Link between a robot's tool adapter and its welding torch.

- Datum: the rear face on the adapter. Angles from one mark, anticlockwise seen from the torch.
- Adapter: 66 mm face, a spigot 47.95 mm across and 16 mm long, a 4 mm dowel standing out 6 mm at radius 28.5 and 210°, and M4 threads pointing outward at 90° and 270°, 8 mm from the face.
- Torch holder: 46.04 mm across from 90 to 144 mm, then 36 mm across. It must not come out forward.
- A set screw locks the holder in a dimple at 104 mm, 90°.
- A key must reach the neck's pinch screw at 131 mm. It points along 90°, 12.2 mm off the axis towards 0°.
- A cable coupling, 30 mm across, stands still inside while this part turns.
- Worst jam: 45 N m about the axis, 120 N m in bending. Spatter. 3,000 a year.

A plain tube does most of this, so I turn it from 6061, drill and mill the side holes, and anodise it. It is 150 mm long.

The 48 mm rear bore fits over the spigot and leaves 9 mm round the coupling. The holder presses into a 46 mm bore from behind and stops against a lip, 6 mm thick with a 36.2 mm hole, so it cannot leave forward.

The outside is 66 mm, flush with the adapter, and grows to 72 mm at the holder. There the wall is 13 mm and gives the M6 set screw enough thread. The key's way starts on a milled flat, so that the drill does not wander on the curve.

In a jam the dowel takes 45 / 0.0285 = 1.6 kN, or 66 N/mm² on a 4 × 6 mm area. In bending, the 66/48 tube sees about 6 N/mm² away from its holes.

The part in CadQuery (millimetres):

```python
"""Torch mount. Its rear face lies at z = 110 and the torch is toward +z; 0° is +x and 90° is +y."""

import math
import cadquery as cq


def polar(radius, angle, about=(0, 0)):
    return about[0] + radius * math.cos(math.radians(angle)), about[1] + radius * math.sin(math.radians(angle))


def bore(at, diameter, length):
    """A round cutter that runs from that point toward +y."""
    return cq.Workplane("XZ", origin=at).circle(diameter / 2).extrude(-length)


FLANGE_X = 100
TOOL_D = 66
MOUNT_START = FLANGE_X + 10
MOUNT_STEP = 204
MOUNT_END = 260
NECK_START = 214
MOUNT_SCREWS = (0, 29, MOUNT_START + 8)
MOUNT_DOWEL = (*polar(28.5, 210), MOUNT_START)  # the mount goes on one way only
BODY_START = 200
BODY_END = 249
HOLDER_D = 46
HOLDER_STEP = MOUNT_END - 6
HOLDER_SCREW = (0, HOLDER_D / 2 + 6.5, NECK_START)  # in a flat-bottomed dimple
MOUNT = [
    # outside, its edges broken
    (TOOL_D / 2 - 1, MOUNT_START),
    (TOOL_D / 2, MOUNT_START + 1),
    (TOOL_D / 2, MOUNT_STEP),
    (35, MOUNT_STEP),
    (36, MOUNT_STEP + 1),
    (36, MOUNT_END - 1),
    (35, MOUNT_END),
    # inside
    (19.1, MOUNT_END),
    (18.1, MOUNT_END - 1),
    (18.1, HOLDER_STEP + 1),
    (19.1, HOLDER_STEP),
    (HOLDER_D / 2, HOLDER_STEP),
    (HOLDER_D / 2, BODY_START + 0.4),
    (HOLDER_D / 2 + 0.4, BODY_START),
    (24, BODY_START),
    (24, MOUNT_START + 1),
    (25, MOUNT_START),
]
PINCH_WAY, PINCH_WAY_L = (12.2, 29.5, BODY_END - 8), 17  # the key's way to the pinch screw starts on a spot face

piece = cq.Workplane("XZ").polyline(MOUNT).close().revolve(360, (0, 0, 0), (0, 1, 0))

# Mount screws: clearance holes with counterbores, on both sides
x, y, z = MOUNT_SCREWS
screw = bore((x, y - 6, z), 4.5, 6.5).union(bore(MOUNT_SCREWS, 8, 5))
piece = piece.cut(screw).cut(screw.mirror("XZ"))

# Dowel hole, with a drilled end
dowel_r = 4.02 / 2
dowel = (
    cq.Workplane("XZ", origin=MOUNT_DOWEL)
    .polyline([(0, 0), (dowel_r, 0), (dowel_r, 7), (0, 7 + 0.36 * dowel_r)])
    .close()
    .revolve(360, (0, 0, 0), (0, 1, 0))
)
piece = piece.cut(dowel)

# Spot face and key's way to the pinch screw
spot_face = cq.Workplane("XZ", origin=PINCH_WAY).slot2D(20, 14).extrude(-8)
x, y, z = PINCH_WAY
piece = piece.cut(spot_face).cut(bore((x, y - PINCH_WAY_L, z), 10, PINCH_WAY_L))

# Holder screw: dimple and M6 thread, at its major diameter
x, y, z = HOLDER_SCREW
piece = piece.cut(bore((x, y + 2, z), 8, 6)).cut(bore((x, y + 2 - 9, z), 6, 9))

result = piece
```
